Two plates, one on each side, hold the pair of jaws of a hand bolt cutter together. Measured from the midpoint between the two jaw bolts, the bolts stand 27.5 mm to either side, on 16 mm journals, and the 13 mm thick jaws rock against the plates' inner faces. Bolt heads of 22 mm and washers of 24 mm bear on the outer faces. A cut pushes the bolts apart with 79 kN, shared by both plates. Bars up to 9 mm across must be able to come back to 17.5 mm ahead of the bolt line; thicker ones stop at least 24 mm ahead of it. Each plate may be up to 10 mm thick. The tool works outdoors, and 40,000 plates are needed a year.

Each plate is a tension link carrying 39 kN. I make it 46 mm wide and 8 mm thick in 42CrMo4, forged, faced, tempered and phosphated. Its front edge lies 23 mm ahead of the bolt line, clear of the thick bars. For thin ones a notch of 6 mm radius reaches back to 17 mm. That leaves 40 x 8 mm with the load 3 mm off centre: about 130 MPa of tension and 60 MPa of bending once the flutes are taken off, before the notch's concentration.

The ends are arched and leave 13 mm of metal beyond each 16 mm bore. The plate is symmetrical about the line midway between the bolts, so the same forging, turned over, serves the other side. The outer face has shallow flutes and a sunk badge, only 0.6 mm deep and short enough to stay clear of the heads and washers. Both faces carry forging stock, because the jaws run on the inner one and the heads and washers seat on the outer.

The model, in CadQuery:

```python
"""Strap."""

import math
import cadquery as cq

PIVOT_Y = 27.5                                  # jaw bolts
LEAD_IN = 0.5
DRAFT, CORNER, ROOT, STOCK = 5, 1.5, 2.5, 1
STRAP_W, STRAP_L, STRAP_T, STRAP_ARCH, NOTCH_R = 46, 97, 8, 42, 6
FLUTES, FLUTE_X, FLUTE_PITCH, FLUTE_L, FLUTE_W, FLUTE_DEPTH = 4, -6, 5.3, 26, 4.2, 0.6
BADGE_X, BADGE_W = 12.5, 8
JAW_BORE = 16

# The finished inner face is z = 0; the dies part half way up, and both faces have stock.
half = STRAP_T / 2 + STOCK
side = STRAP_W / 2
end = STRAP_L / 2
shoulder = end - STRAP_ARCH + math.sqrt(STRAP_ARCH**2 - side**2)

plan = (
    cq.Sketch()
    .arc((-side, -shoulder), (0.0, -end), (side, -shoulder))
    .segment((side, shoulder))
    .arc((0.0, end), (-side, shoulder))
    .segment((-side, NOTCH_R))
    .arc((NOTCH_R - side, 0.0), (-side, -NOTCH_R))
    .close()
    .assemble()
    .vertices()
    .fillet(ROOT)
)

# drafted walls and a rounded top edge, the same from both dies
strap = (
    cq.Workplane("XY", origin=(0, 0, STRAP_T / 2))
    .placeSketch(plan)
    .extrude(half, taper=DRAFT)
    .faces(">Z")
    .edges()
    .fillet(2)
    .mirror("XY", (0, 0, STRAP_T / 2), union=True)
)

# machine both faces to thickness
strap = strap.intersect(
    cq.Workplane("XY").box(2 * STRAP_W, 2 * STRAP_L, STRAP_T, centered=(True, True, False))
)

# drafted recesses, sunk from the forged face
flutes = (
    cq.Workplane("XY", origin=(FLUTE_X, 0, STRAP_T + STOCK))
    .rarray(FLUTE_PITCH, 1, FLUTES, 1)
    .slot2D(FLUTE_L, FLUTE_W, 90)
    .extrude(-(STOCK + FLUTE_DEPTH), taper=25)
)
badge = (
    cq.Workplane("XY", origin=(BADGE_X, 0, STRAP_T + STOCK))
    .placeSketch(cq.Sketch().rect(BADGE_W, FLUTE_L).vertices().fillet(CORNER))
    .extrude(-(STOCK + FLUTE_DEPTH), taper=25)
)
strap = strap.cut(flutes).cut(badge)

result = (
    strap.copyWorkplane(cq.Workplane("XY", origin=(0, 0, STRAP_T)))
    .pushPoints([(0, PIVOT_Y), (0, -PIVOT_Y)])
    .cskHole(JAW_BORE, JAW_BORE + 2 * LEAD_IN, 90)
)
```
